Between an inflatable hull and the frame rail above it, a survey catamaran needs supports that spread the load. One part must serve all four places.

- Datum: the hull's axis, a cylinder of 110 mm radius, and the support's mid-length.
- The rail is 30 mm square, parallel to the hull, its underside 180 mm above the axis. An M6 hand screw comes down through it at mid-length.
- A 25 mm square leg meets the rail's inboard face, centred 30 mm fore or aft of mid-length, depending on the place.
- Valves sit 65 degrees from the hull's top, inboard. Each has a flange 62 mm across and 2 mm thick, which follows the hull, and a flat cap 44 mm across, 3.5 mm proud at its middle. They must pass underneath when the hull is shifted for trim.
- Load: 310 N down, when a wave leaves two of the four carrying.
- The waterline is near the hull's axis. Salt water and sun.
- 40 a year.

Forty a year do not pay for a mould, and a solid milled block would be heavy, so I print the saddle hollow in PA12 powder. It is 88 mm long and spreads from 42 mm at the rail to 244 mm over the feet, with an arch that fits the hull.

The inboard foot is cut back to a radius of 116.5 mm, so a valve passes with 1 mm to spare: the edge of its flat cap reaches a radius of about 115.5 mm. The rail lies in a 31 mm channel. Its inboard cheek is only a 30 mm tab in the middle, which clears the leg at either end, so one shape fits all four places.

The hollow's walls are 2.5 mm, with a 5 mm roof under the rail. A central web carries the rail's load down to the arch. It splits the hollow in two, so each half has its own 14 mm hole to let the powder out. A boss under the roof takes a brass M6 insert in an 8 mm hole, because a screw undone at every trip would wear out a nylon thread.

The model, in FreeCAD:

```python
"""Saddle. Origin on the keel; +y is inboard."""

import math
import FreeCAD as App
import Part
from FreeCAD import Vector

SIDES = (-1, 1)  # either end, or either half
FLOAT_R = 110
SADDLE_L, SADDLE_TOP, SADDLE_FOOT, SADDLE_FOOT_Z, SADDLE_WALL = 88, 42, 244, 135, 2.5
SADDLE_FACET = (4, 8)  # along each foot: in and up
VALVE_WAY_R, VALVE_WAY_Z = 116.5, 186  # the inboard foot stands off the float, so that the valve passes under it when the hull is shifted for trim
SADDLE_HOLLOW_Z, SADDLE_ROOF, SADDLE_PLAY, POWDER_HOLE, POWDER_ANGLE = 192, 5, 1, 14, 20
INSERT_D, INSERT_L, INSERT_BOSS = 8, 12.7, (9, 20)  # the hole of an M6 heat-set insert; its boss's radius and depth
RAIL = 30
RAIL_Z = 305
RAIL_TOP = RAIL_Z + RAIL / 2


def sin(degrees):
    return math.sin(math.radians(degrees))


def half_chord(radius, z):
    """Half the width, at height z, of a circle about the float's axis."""
    return math.sqrt(radius**2 - (z - FLOAT_R) ** 2)


def line(*points):
    """The edges of an open polyline through (y, z) points."""
    return Part.makePolygon([Vector(0, y, z) for y, z in points]).Edges


def arc(*points):
    """An arc through three (y, z) points."""
    return [Part.Arc(*[Vector(0, y, z) for y, z in points]).toShape()]


def prism(edges, length):
    """A closed profile in the YZ plane, extruded to half the length each way."""
    face = Part.Face(Part.Wire(edges))
    face.translate(Vector(-length / 2, 0, 0))
    return face.extrude(Vector(length, 0, 0))


seat, foot, top, knee = RAIL_Z - RAIL / 2, SADDLE_FOOT / 2, SADDLE_TOP / 2, SADDLE_FOOT_Z + SADDLE_FACET[1]

float_foot = (-half_chord(FLOAT_R, SADDLE_FOOT_Z), SADDLE_FOOT_Z)
float_way = (half_chord(FLOAT_R, VALVE_WAY_Z), VALVE_WAY_Z)
valve_foot = (half_chord(VALVE_WAY_R, SADDLE_FOOT_Z), SADDLE_FOOT_Z)
valve_top = (half_chord(VALVE_WAY_R, VALVE_WAY_Z), VALVE_WAY_Z)
valve_mid_z = (SADDLE_FOOT_Z + VALVE_WAY_Z) / 2
valve_mid = (half_chord(VALVE_WAY_R, valve_mid_z), valve_mid_z)
part = prism(
    line(float_foot, (SADDLE_FACET[0] - foot, SADDLE_FOOT_Z), (-foot, knee), (-top, RAIL_TOP), (top, RAIL_TOP), (foot, knee), (foot - SADDLE_FACET[0], SADDLE_FOOT_Z), valve_foot)
    + arc(valve_foot, valve_mid, valve_top)
    + line(valve_top, float_way)
    + arc(float_way, (0, 2 * FLOAT_R), float_foot),
    SADDLE_L,
)

# the hollow
inset = SADDLE_WALL / sin(math.degrees(math.atan2(RAIL_TOP - knee, foot - top)))
slope = (foot - top) / (RAIL_TOP - knee)
roof_z = seat - SADDLE_ROOF
low = top - inset + (RAIL_TOP - SADDLE_HOLLOW_Z) * slope
high = top - inset + (RAIL_TOP - roof_z) * slope
inner = half_chord(FLOAT_R + SADDLE_WALL, SADDLE_HOLLOW_Z)
hollow = prism(
    line((-inner, SADDLE_HOLLOW_Z), (-low, SADDLE_HOLLOW_Z), (-high, roof_z), (high, roof_z), (low, SADDLE_HOLLOW_Z), (inner, SADDLE_HOLLOW_Z))
    + arc((inner, SADDLE_HOLLOW_Z), (0, 2 * FLOAT_R + SADDLE_WALL), (-inner, SADDLE_HOLLOW_Z)),
    SADDLE_L - 2 * SADDLE_WALL,
)
part = part.cut(hollow)

web_l, web_h = SADDLE_L - SADDLE_WALL, seat - 2 * FLOAT_R - 1
web = Part.makeBox(web_l, SADDLE_WALL, web_h, Vector(-web_l / 2, -SADDLE_WALL / 2, seat - web_h))
boss = Part.makeCylinder(*INSERT_BOSS, Vector(0, 0, seat - INSERT_BOSS[1]))
part = part.fuse([web, boss]).removeSplitter()

cuts = [
    Part.makeCylinder(INSERT_D / 2, INSERT_L + 2, Vector(0, 0, seat - INSERT_L - 2)),
    Part.makeBox(SADDLE_L, RAIL + SADDLE_PLAY, RAIL, Vector(-SADDLE_L / 2, -(RAIL + SADDLE_PLAY) / 2, seat)),
]
for s in SIDES:  # the leg passes at either end
    cuts.append(Part.makeBox(SADDLE_L - RAIL, 2 * RAIL, RAIL, Vector(s * SADDLE_L / 2 - (SADDLE_L - RAIL) / 2, 0, seat)))
for s in SIDES:  # they let the powder out
    axis = App.Rotation(Vector(1, 0, 0), s * POWDER_ANGLE).multVec(Vector(0, 0, 1))
    base = Vector(0, 0, FLOAT_R) + axis * (FLOAT_R - 2 * SADDLE_WALL)
    cuts.append(Part.makeCylinder(POWDER_HOLE / 2, 4 * SADDLE_WALL, base, axis))
for tool in cuts:
    part = part.cut(tool)

result = part.removeSplitter()
Part.show(result)
```
